Under the aluminium cover of a power module, parts at up to 400 V come within 2.4 mm of the metal. Add insulation to the cover's underside. x from the module's rear, y from its centreline.

Keep clear of:
- coding keys, x below 13;
- spring seats and their tongues, x = 19 to 48 with y = -27 to -15, and x = 155 to 183 with y = 15 to 27;
- probe holes, x = 49 to 64 at y = -21;
- a bent tab and the fan, x above 186;
- steel clips at the walls, beyond y = -25 for x = 70 to 140 and beyond y = 25 for x = 112 to 176;
- screw bosses beyond y = ±28.5.

The high-voltage parts lie at positive y behind x = 66 and across the whole width ahead of it. The nearest to the cover is a choke, x = 157 to 185 with y = -23 to -5. The walls' top fins come within 0.7 mm of the cover, beyond y = 20 for x = 45 to 107 and beyond y = -25 for x = 144 to 177; the insulation may pass over them. The insulation must stay up by itself in air at 80 °C and must not feed a flame. 100,000 a year.

The gap is small and the surface flat, so a film is enough: flame-retardant polycarbonate, 0.25 mm thick, with adhesive on one side. It takes a tenth of the 2.4 mm and leaves 2.15 mm of air. Over the fins it leaves 0.45 mm. A moulded sheet would use up more of the gap for no gain.

One stepped piece covers the high-voltage area except where the obstacles are, with no joint for a spark to find. Behind x = 66 it keeps to the high-voltage side, from y = -2 to 28, which also misses the rear spring seat and the probe holes. Ahead of that it runs from y = -23, inside the clips, and past them, from x = 144 to 185, it steps out to y = -27.5. The other edge steps in from 28 to 23 at x = 108, before the clips begin, and to 13 at x = 152, before the front spring seat. It starts at x = 16 and ends at x = 185.

The step out is for the choke: a film that ended at y = -23 would be level with the end of the winding, whose edge would have only 2.4 mm of air to the bare cover. With the step, the bare cover is 5.1 mm from the winding, and the film's edge there stays 1 mm clear of the screw bosses; the opposite edge, at y = 28, clears them by 0.5 mm. The near wall's fins end at y = -25, 2 mm from the winding; a film on the cover does not shield them, so that gap must be checked with the wall.

All corners are rounded to 2 mm, which suits a steel-rule die and gives the adhesive no sharp corner to peel from.

The model, in FreeCAD:

```python
"""Liner."""

import FreeCAD as App
import Part
from FreeCAD import Vector

LINER_T = 0.25
LINER = [(16, -2), (66, -2), (66, -23), (144, -23), (144, -27.5), (185, -27.5), (185, 13), (152, 13), (152, 23), (108, 23), (108, 28), (16, 28)]

outline = Part.makePolygon([Vector(x, y, 0) for x, y in LINER + LINER[:1]])
liner = Part.Face(outline).extrude(Vector(0, 0, LINER_T))

upright = [e for e in liner.Edges if e.BoundBox.ZLength > LINER_T / 2]
result = liner.makeFillet(2, upright)
Part.show(result)
```
